- Ties three things together: a stepper motor above, an insulating mount below and the cabinet wall that carries the whole unit.
- Datum: the shaft axis and the plate's underside.
- Motor: NEMA 23, 56.4 mm square, four M4 screws on a 47.14 mm square, pilot 38.1 mm across and 1.6 mm tall. Its screws reach 4.3 mm into the plate.
- Mount: spigot 43.88 mm across and 2 mm tall, six M4 bolts on a 62 mm circle, the first on +X. They reach 4.5 mm into the plate.
- Wall: four M5 bolts on a 70 mm square.
- Three cable anchors, one M2 screw each, at (-15, -37), (36, 19) and (-8, 35) mm.
- Motor and mount must share one axis.
- Carries 2 kg and 0.5 N m; the plate itself weighs 100 g at most.
- Room: 95 mm square. Quantity: 3,000 a year.

A flat plate with accurate bores is what this needs. In steel it would weigh about 200 g; in 6061 aluminium it comes to about 70 g. The blank is laser cut, then the two centring bores are machined and the holes tapped.

Thickness is 5 mm. The M4 screws from both sides then get more than one diameter of thread and none comes through.

The motor's pilot sits in a 38.15 mm bore and the mount's spigot in a 44 mm recess, 2.5 mm deep. Both are cut on the same centre, so motor and mount line up without adjustment. The 2.5 mm of plate left above the recess is enough for the 1.6 mm pilot.

At 82 mm square, the plate leaves 3.25 mm of metal outside the 5.5 mm wall holes. These lie beyond the motor's body, so their bolts can be reached with the motor in place.

The model, in OpenSCAD:

```openscad
// Motor plate.

$fn = 96;

TOP_PCD = 62;
PILOT_D = 44;
PILOT_DEPTH = 2.5;
PLATE_W = 82;
PLATE_T = 5;
PLATE_CORNER = 2;
PLATE_SQUARE = 70;
MOTOR_SQUARE = 47.14;
MOTOR_PILOT = 38.1;
PLATE_BORE = MOTOR_PILOT + 0.05;
COIL_X = -3;
COIL_Y = 35;
ANCHOR_REACH = 5;
TIE_X = 36;
TIE_Y = 14;
ANCHORS = [[-15, -37], [TIE_X, TIE_Y + ANCHOR_REACH], [COIL_X - ANCHOR_REACH, COIL_Y]];
CLEAR_5 = 5.5;  // clearance hole for M5
eps = 0.01;

function square_places(side) =
    [for (p = [[-1, -1], [1, -1], [1, 1], [-1, 1]]) p * side / 2];

function bolt_circle(d, count) =
    [for (i = [0 : count - 1]) d / 2 * [cos(i * 360 / count), sin(i * 360 / count)]];

module bore(d, low, high) {
    translate([0, 0, low])
        cylinder(d = d, h = high - low);
}

module through_holes(d, places) {
    for (place = places)
        translate(place)
            bore(d, -eps, PLATE_T + eps);
}

module blank() {
    inner = PLATE_W - 2 * PLATE_CORNER;
    linear_extrude(PLATE_T)
        hull() {
            square([PLATE_W, inner], center = true);
            square([inner, PLATE_W], center = true);
        }
}

difference() {
    blank();
    bore(PILOT_D, -eps, PILOT_DEPTH);
    bore(PLATE_BORE, -eps, PLATE_T + eps);  // NEMA 23 pilot and hole square
    through_holes(4, square_places(MOTOR_SQUARE));
    through_holes(4, bolt_circle(TOP_PCD, 6));
    through_holes(CLEAR_5, square_places(PLATE_SQUARE));
    through_holes(2, ANCHORS);
}
```
